The lower half of a toy arm's turntable turns 270° on a fixed pedestal. From the turning axis and the table: the pedestal's top is at 45 mm, with a 40.4 mm bore; a drive gear lies below with its face at 42.8 mm and three screw pilots at 13 mm radius; a 10.4 mm tube turns in the middle and rests at 47 mm, as do three worms on 4 mm pivots at (24.3, ±16.2) and (−6.2, 28.5); the platform lands on a 90 mm rim at 60.2 mm, centred by ribs at 43.3 mm radius, with screw holes at (34, 0), (12, 26) and (−15, 36), 61.7 mm up, and at 47.4 mm radius at 115°, 180° and 245°. Two drives each lift the platform with up to 67 N, the gear brings 1 N m, a fixed cap 11 mm across stands 47.6 mm out and, with its screw, 48.2 mm high, and 50,000 are needed a year.

I mould it in ABS as an open bowl, with walls of 1.6 mm and a floor of 1.8 mm. A 40 mm boss under the floor is the journal. A ring 0.2 mm proud, from 31.8 to 37 mm radius, is the thrust face, so the rest of the floor's underside rubs on nothing. The gear, screwed to the boss, keeps the bowl down. At 1 N m each of its three screws takes 1 / (3 × 0.013) = 26 N sideways.

The floor carries the worm pivots in 4.2 mm holes. Posts rise to the platform's three inner screws. The two beside the lifting drives have webs to the wall, which spread the 67 N that a bare post would pass to the thin floor alone. Three outside ears take the other screws.

The wall starts at 41 mm radius and flares to 44.9 mm by 50 mm up. A straight wall would strike the fixed cap.

CAD program (build123d, mm):

```python
"""Tub."""

from math import acos, atan2, cos, degrees, hypot, radians, sin, sqrt, tan
from build123d import *

def polar(radius, angle, about=(0, 0)):
    return about[0] + radius * cos(radians(angle)), about[1] + radius * sin(radians(angle))


def heading(a, b):
    return degrees(atan2(b[1] - a[1], b[0] - a[0]))


DRAFT = 0.6
LEAD_IN = 0.3
PLAY = 0.1
SMALL_PILOT, SMALL_CLEAR, SMALL_HEAD = 0.88, 1.25, 2.4  # radii for the 2.3 mm tapping screw
MODULE = 0.8
WHEEL_Z = 30
TOP_Z = {"shoulder": 55, "elbow": 55, "grip": 61}
WORM_PINION_Z = {"shoulder": 18, "elbow": 18, "grip": 12}
WORM_R, WORM_JOURNAL = 4.8, 2


def centres(teeth_a, teeth_b, module=MODULE):
    return module * (teeth_a + teeth_b) / 2


AXIS = (260, 0)
PEDESTAL_HEIGHT = 45
SLEW_BORE = 20
SLEW_LEVEL = (39.2, 42.8)
SLEW_SCREWS_R = 13
TABLE_BOSS = 61.7
TABLE_SCREWS = ((34, 0), (12, 26), (-15, 36))  # at the front, and beside the two drives that lift the platform
TABLE_R = 45
TUB_FLOOR = (45.2, 47)
TUB_RIM = 60.2
EARS = ((115, 22, 54, 65.3), (180, 16, 51, 63), (245, 22, 54, 65.3))
EAR_SCREW_R = 47.4
SHOULDER = (267.5, 69)
CRANK_AXIS = (237, 69)
WORM_SPAN = MODULE * WHEEL_Z / 2 + WORM_R
WORM_CIRCLE = centres(TOP_Z["grip"], WORM_PINION_Z["grip"])
WORM = {name: (x + WORM_SPAN, side * sqrt(WORM_CIRCLE**2 - (x + WORM_SPAN - AXIS[0]) ** 2))
        for name, x, side in (("grip", SHOULDER[0], -1), ("shoulder", SHOULDER[0], 1), ("elbow", CRANK_AXIS[0], 1))}
CUT = Mode.SUBTRACT
SIDE = Rot(90, 0, 0)  # lays a sketch in the side view, with its z toward -y


def outline(*corners):
    """A polygon; a third number rounds that corner."""
    ends = []
    for before, corner, after in zip(corners[-1:] + corners, corners, corners[1:] + corners):
        point = Vector(*corner[:2])
        if len(corner) < 3:
            ends.append([point])
            continue
        back, on = (Vector(*before[:2]) - point).normalized(), (Vector(*after[:2]) - point).normalized()
        half, radius = acos(back.dot(on)) / 2, corner[2]
        ends.append([point + back * radius / tan(half), point + (back + on).normalized() * (radius / sin(half) - radius), point + on * radius / tan(half)])
    edges = []
    for here, then in zip(ends, ends[1:] + ends):
        edges += [Edge.make_three_point_arc(*here)] if len(here) > 1 else []
        edges.append(Edge.make_line(here[-1], then[0]))
    face = Face(Wire(edges))
    return face if face.normal_at().Z > 0 else -face


def rect(x0, x1, y0, y1, radius=None):
    return outline(*((x, y, radius) if radius else (x, y) for x, y in ((x0, y0), (x1, y0), (x1, y1), (x0, y1))))


def disc(radius, at=(0, 0)):
    return Face(Wire.make_circle(radius, Plane((*at, 0))))


def fan(inner, outer, start, end, about=(0, 0)):
    arc = lambda r, angles: Edge.make_three_point_arc(*(polar(r, a, about) for a in angles))
    spoke = lambda a, radii: Edge.make_line(*(polar(r, a, about) for r in radii))
    angles = (start, (start + end) / 2, end)
    return Face(Wire([spoke(start, (inner, outer)), arc(outer, angles), spoke(end, (outer, inner)), arc(inner, angles[::-1])]))


def around(shape, count, start=0):
    return [Rot(0, 0, start + 360 * k / count) * shape for k in range(count)]


def prism(sketch, z0, z1, draft=None):
    """The sketch at z0, extruded to z1 and narrowing that way by the draft, which walls of up to 3 mm go without."""
    draft = (DRAFT if abs(z1 - z0) > 3.001 else 0) if draft is None else draft
    solids = []
    for face in (f for s in (sketch if isinstance(sketch, list) else [sketch]) for f in s.faces()):
        solid = extrude(Pos(0, 0, z0) * face, abs(z1 - z0), dir=(0, 0, z1 - z0), mode=Mode.PRIVATE, clean=False).solid()
        walls = [f for f in solid.faces() if abs(f.normal_at().Z) < 0.5]
        solids.append(solid.draft(walls, Plane((0, 0, z0), z_dir=(0, 0, z1 - z0)), draft) if draft else solid)
    return solids[0] if len(solids) == 1 else Compound(solids)


def pad(sketch, z0, z1, draft=None):
    add(prism(sketch, z0, z1, draft).solids())


def pocket(sketch, mouth, bottom, draft=None):
    add(prism(sketch, mouth, bottom, draft).solids(), mode=CUT)


def across(profile, n0=-100, n1=100):
    """A profile of the side view, extruded across."""
    return SIDE * prism(profile, n0, n1, 0)


def turned(*profile, at=(0, 0)):
    """A profile in (radius, z), revolved."""
    return Pos(*at) * revolve(SIDE * outline(*profile), Axis.Z, mode=Mode.PRIVATE).solid()


def drafted(z0, z1):
    return abs(z1 - z0) * tan(radians(DRAFT)) if abs(z1 - z0) > 3.001 else 0


def hole(radius, mouth, bottom, *places, draft=True):
    """Cored holes with a lead-in; the radius holds at the bottom."""
    wide, step = radius + draft * drafted(mouth, bottom), LEAD_IN if bottom > mouth else -LEAD_IN
    add([turned((0, mouth), (wide + LEAD_IN, mouth), (wide, mouth + step), (radius, bottom), (0, bottom), at=at) for at in places or [(0, 0)]], mode=CUT)


def peg(radius, root, tip, *places, draft=True):
    """Round pegs with a lead-in; the radius holds at the root."""
    slim, step = radius - draft * drafted(root, tip), LEAD_IN if tip > root else -LEAD_IN
    add([turned((0, root), (radius, root), (slim, tip - step), (slim - LEAD_IN, tip), (0, tip), at=at) for at in places or [(0, 0)]])


def slew_screws():
    return [polar(SLEW_SCREWS_R, 120 * k) for k in range(3)]


def on_table(point):
    return point[0] - AXIS[0], point[1]


with BuildPart() as tub:
    add(turned((0, TUB_FLOOR[0]), (41, TUB_FLOOR[0]), (TABLE_R - 0.12, 50), (TABLE_R, TUB_RIM), (0, TUB_RIM)))
    for angle, width, low, high in EARS:
        turn, box = Rot(0, 0, angle), rect(41.5, 51.4, -width / 2, width / 2, 1.5)
        pad(turn * box, TUB_RIM, low)
        add(turn * across(outline((49.4, low), (52, low), (52, low + 2.2))), mode=CUT)
        pad(turn * (box - rect(30, TABLE_R + 0.3, -20, 20) - rect(40, 50, -width / 2 + 1.5, width / 2 - 1.5)), TUB_RIM, high)
        pocket([turn * rect(45.9, 49.8, *sorted((hand * 2.8, hand * (width / 2 - 1.6)))) for hand in (1, -1)], TUB_RIM, low + 1.6)
        hole(SMALL_PILOT, TUB_RIM, low + 1, polar(EAR_SCREW_R, angle))
    add(turned((0, TUB_FLOOR[1]), (40.3, TUB_FLOOR[1]), (TABLE_R - 1.72, 50.6), (TABLE_R - 1.6, TUB_RIM), (0, TUB_RIM)), mode=CUT)
    peg(SLEW_BORE, TUB_FLOOR[0], SLEW_LEVEL[1])  # journal
    pad(disc(37) - disc(31.8), TUB_FLOOR[0], PEDESTAL_HEIGHT)  # thrust face
    pocket(around(fan(7.5, 17.8, 22, 98), 3), SLEW_LEVEL[1], TUB_FLOOR[0])
    hole(5.28, TUB_FLOOR[1], SLEW_LEVEL[1])
    hole(SMALL_HEAD, TUB_FLOOR[1], SLEW_LEVEL[1] + 1.8, *slew_screws())
    pocket([disc(SMALL_CLEAR, at) for at in slew_screws()], SLEW_LEVEL[1] + 1.8, SLEW_LEVEL[1])
    hole(WORM_JOURNAL + PLAY, TUB_FLOOR[1], TUB_FLOOR[0], *map(on_table, WORM.values()))
    pad([disc(2.8, at) for at in TABLE_SCREWS], TUB_FLOOR[1], TABLE_BOSS)
    webs = [Rot(0, 0, heading((0, 0), at)) * rect(hypot(*at), TABLE_R, -0.7, 0.7) for at in TABLE_SCREWS[1:]]  # tie the loaded posts to the wall
    add((prism(webs, TUB_FLOOR[1], TUB_RIM - 3) & turned((0, TUB_FLOOR[0]), (40.5, TUB_FLOOR[0]), (TABLE_R - 1, 50.5), (TABLE_R - 1, TUB_RIM), (0, TUB_RIM))).solids())
    hole(SMALL_PILOT, TABLE_BOSS, 54, *TABLE_SCREWS)
    hole(1.3, PEDESTAL_HEIGHT, 52.8, *TABLE_SCREWS)

result = tub.part
```
